A pipette charges at 5 V in a bench stand that touches one pad of about 3 mm on each side of its head, 47.4 mm apart over their faces. Each pad sits in a boss on the seam of two plastic shells, which close round it to form a 2.4 mm hole, 3.7 mm long; the bosses' outer faces are 46 mm apart, and a recess 4 mm square and 2 mm deep lies behind each hole. On the circuit board a gold-plated spring finger of 1 N waits 4.4 mm in from the boss's outer face and has to be pushed back 0.3 mm. Users wipe the pads with 70% ethanol, and 20,000 are needed a year.

The contact has to carry current from the stand to the board, and the split hole lets it do so as a single piece with no wire. It is shaped like a bobbin, which the shells trap as they close.

The neck is 3.7 mm long to match the boss. At 2.48 mm it is 0.08 mm thicker than the hole, so the shells nip it and it does not rattle. A 3.4 mm flange at each end stops it from moving in or out.

The outer flange stands 0.7 mm proud: 46 + 2 x 0.7 = 47.4 mm over the pair.  The inner flange is 1 mm thick and ends 4.7 mm from the boss's face, which gives the spring finger its 0.3 mm.

Brass C360 conducts well and cuts cleanly, and the whole shape is turned from 4 mm bar. Gold plating keeps the surface free of oxide, which a 1 N finger would not reliably break through.

The part in CadQuery (millimetres):

```python
"""Stand contact."""

import cadquery as cq

CONTACT_GRIP = 3.7
CONTACT_HOLE = 2.4
CONTACT_NECK = CONTACT_HOLE / 2 + 0.04  # the shells nip it
CONTACT_OUTLINE = [(0, 0.7), (1.4, 0.7), (1.7, 0.4), (1.7, 0), (CONTACT_NECK, 0), (CONTACT_NECK, -CONTACT_GRIP), (1.7, -CONTACT_GRIP), (1.7, -CONTACT_GRIP - 1), (0, -CONTACT_GRIP - 1)]

result = (
    cq.Workplane("XZ")
    .polyline(CONTACT_OUTLINE)
    .close()
    .revolve(360, (0, 0), (0, 1))
)
```
